Power and signal wires, a loose bundle 5.6 mm across, must pass through the middle of a robot joint without touching its motor shaft, which spins at 3,000 rpm. This part guards them and turns with the joint's output at up to 30 rpm. Measured backward from the output flange's outer face, the flange offers a 12.5 mm H7 bore over the first 3 mm. The motor shaft, 13.5 mm in the bore, follows from 4 to 104.7 mm. A plastic bush with a running bore of about 12.2 mm supports the rear end from 107.8 to 111.6 mm. The part goes in from the output side and must come out again when the joint is opened. 2,000 a year.

Drawn 6061 tube already has the bore, so only the outside is turned, against the tailstock. A 10 mm bore leaves the wires loose, and a 12 mm shank gives a 1 mm wall. That shank runs 0.75 mm clear of the motor shaft and fits the rear bush.

If the whole length were a press fit, the tube would have to be forced through the flange for more than 100 mm. So only a short seat is pressed: 12.55 mm across and 3 mm long, 0.05 mm over the flange's bore. The shank slips through that bore, and a 0.8 mm taper leads the seat in. No glue is used, so the tube can be pushed out again.

A rim, 14 mm across and 1 mm thick, stops it on the flange's face. From there the shank reaches 111 mm back and ends inside the bush. Both ends of the bore are chamfered for the wires.

CAD program (build123d, mm):

```python
"""Cable tube large. Its rear end is at z = 0, and z runs toward the output; the flange's outer face lies at z = 111."""

from dataclasses import dataclass
from build123d import *

FLEXSPLINE_TEETH, RING_TEETH, GEAR_EFFICIENCY = 200, 202, 0.78
TORQUE_AN_AMP, PEAK = 0.065, 4 / 3


@dataclass(frozen=True)
class Size:
    """One size of joint module. z runs toward the output, from the edge of the link that holds the motor."""
    name: str
    d: float  # over the band
    width: float  # from link to link
    collar: float
    lip: float
    screw: float  # radial screws
    screw_length: float
    screw_z: float  # from the link's edge
    screw_step: int  # degrees
    gear: int
    cup: bool  # cup type, whose rigid ring is fixed; in a hat type it is the output
    gear_torques: tuple  # N m: nominal, permitted on average, and at start and stop
    gear_length: float
    spline_d: float
    race_d: float
    output_o_ring: float
    gear_circle: float
    gear_screws: int
    output_circle: float
    output_screws: int
    stator_d: float
    stator_bore: float
    stator_length: float
    brake_d: float
    band_angle: float  # of the band's two threads in the gear's outer ring
    amps: float  # of the motor, without end
    brake_watts: float
    plugs: str  # JST series
    socket_r: float  # where the sockets of the bus stand

    r = property(lambda s: s.d / 2)
    band_r = property(lambda s: s.r - BAND_T)
    collar_r = property(lambda s: s.band_r - BAND_PLAY)
    bore_r = property(lambda s: s.collar_r - WALL)
    screw_angles = property(lambda s: range(FIRST_SCREW, 361 - FIRST_SCREW, s.screw_step))
    body_r = property(lambda s: s.stator_d / 2 + 5.75)
    pilot_r = property(lambda s: s.gear_circle / 2 - (5 if s.cup else 6.5))
    o_ring = property(lambda s: s.gear_circle - (17 if s.cup else 10))
    seat_circle = property(lambda s: s.stator_d + 6)
    post_circle = property(lambda s: s.stator_d)
    board_r = property(lambda s: s.stator_d / 2 + 3.5)
    lead_r = property(lambda s: s.stator_d / 2 - 3)
    tie_r = property(lambda s: s.board_r - 4)
    gear_z = property(lambda s: s.collar + s.lip)
    front_z = property(lambda s: s.gear_z + (-PILOT_GAP if s.cup else BRIM_PILOT))
    output_z = property(lambda s: s.width - s.gear_z)
    band_screw_z = property(lambda s: s.output_z - 3.5)
    stator_z = property(lambda s: STATOR_FRONT - s.stator_length)
    back_z = property(lambda s: s.stator_z - 3)
    brake_z = property(lambda s: s.back_z - SEAT_T)
    encoder_z = property(lambda s: s.brake_z - DISC_HUB[1])
    shaft_back = property(lambda s: s.encoder_z - ENCODER_T + 0.3)
    ring_z = property(lambda s: s.gear_z + s.gear_length)
    cup_depth = property(lambda s: s.ring_z - s.output_z)
    shaft_front = property(lambda s: s.gear_z + CAM_INSET + CAM_LENGTH if s.cup else s.ring_z - 1)
    nose_z = property(lambda s: s.ring_z - 1 + SEAL_T)
    cam_z = property(lambda s: s.shaft_front - CAM_LENGTH)
    board_z = property(lambda s: s.brake_z - BRAKE_EAR - POST_LENGTH)
    tube_back = property(lambda s: s.board_z - 2)
    tube_front = property(lambda s: s.ring_z + OUTPUT_HUB + TUBE_RIM)
    tube_length = property(lambda s: s.tube_front - s.tube_back)
    motor_torque = property(lambda s: round(s.amps * TORQUE_AN_AMP, 3))
    ratio = property(lambda s: (-FLEXSPLINE_TEETH if s.cup else RING_TEETH) // (RING_TEETH - FLEXSPLINE_TEETH))
    geared_torque = property(lambda s: s.motor_torque * abs(s.ratio) * GEAR_EFFICIENCY)
    torque = property(lambda s: int(min(s.geared_torque, s.gear_torques[1])))
    peak_torque = property(lambda s: int(min(PEAK * s.geared_torque, s.gear_torques[2])))


LARGE = Size("large", 94, 44, 11, 1.5, 4, 10, 5.2, 30, 25, True, (83, 133, 194), 36, 63.5, 69, 54, 86, 12, 62, 16, 68, 43, 28, 56, 22.5, 15, 7, "VH", 19.5)
BAND_T = 1
BAND_PLAY = 1
FIRST_SCREW = 45  # none nearer to 0, where the link's own bend is in the driver's way
STATOR_FRONT = 1
SEAL_T = 3
BRIM_PILOT = 0.8
CAM_LENGTH = 11
PILOT_GAP = 0.1
CAM_INSET = 1.5
SEAT_T = 5.5
TUBE_D, TUBE_BORE, TUBE_RIM_D, TUBE_RIM = 12, 10, 14, 1  # it turns with the output, clear of the rotor shaft
TUBE_SEAT_D, TUBE_TIGHT, TUBE_TAPER = 12.5, 0.05, 0.8  # H7/u7 on a short seat under the rim; the shank passes freely
DISC_HUB = (4, 10.5)  # from and to, behind the brake seat
ENCODER_T = 4.5
OUTPUT_HUB = 6
TUBE_SEAT_LENGTH = OUTPUT_HUB - SEAL_T
BRAKE_EAR = 2
POST_LENGTH = 17
WALL = 3.5


def half_section(points):
    """The sketch of a round piece from (radius, z) corners."""
    with BuildSketch(Plane.XZ, mode=Mode.PRIVATE) as section:
        Polygon(*points, align=None)
    return section.sketch


def tube_outside(s):
    r, seat, rim, neck = TUBE_D / 2, (TUBE_SEAT_D + TUBE_TIGHT) / 2, TUBE_RIM_D / 2, s.tube_length - TUBE_RIM
    step = neck - TUBE_SEAT_LENGTH
    return [(r - 0.3, 0), (r, 0.3), (r, step - TUBE_TAPER), (seat, step), (seat, neck), (rim, neck), (rim, s.tube_length)]


s = LARGE

bore = TUBE_BORE / 2
with BuildPart() as tube:
    revolve(half_section([*tube_outside(s), (bore + 0.3, s.tube_length), (bore, s.tube_length - 0.3), (bore, 0.3), (bore + 0.3, 0)]), Axis.Z)

result = tube.part
```
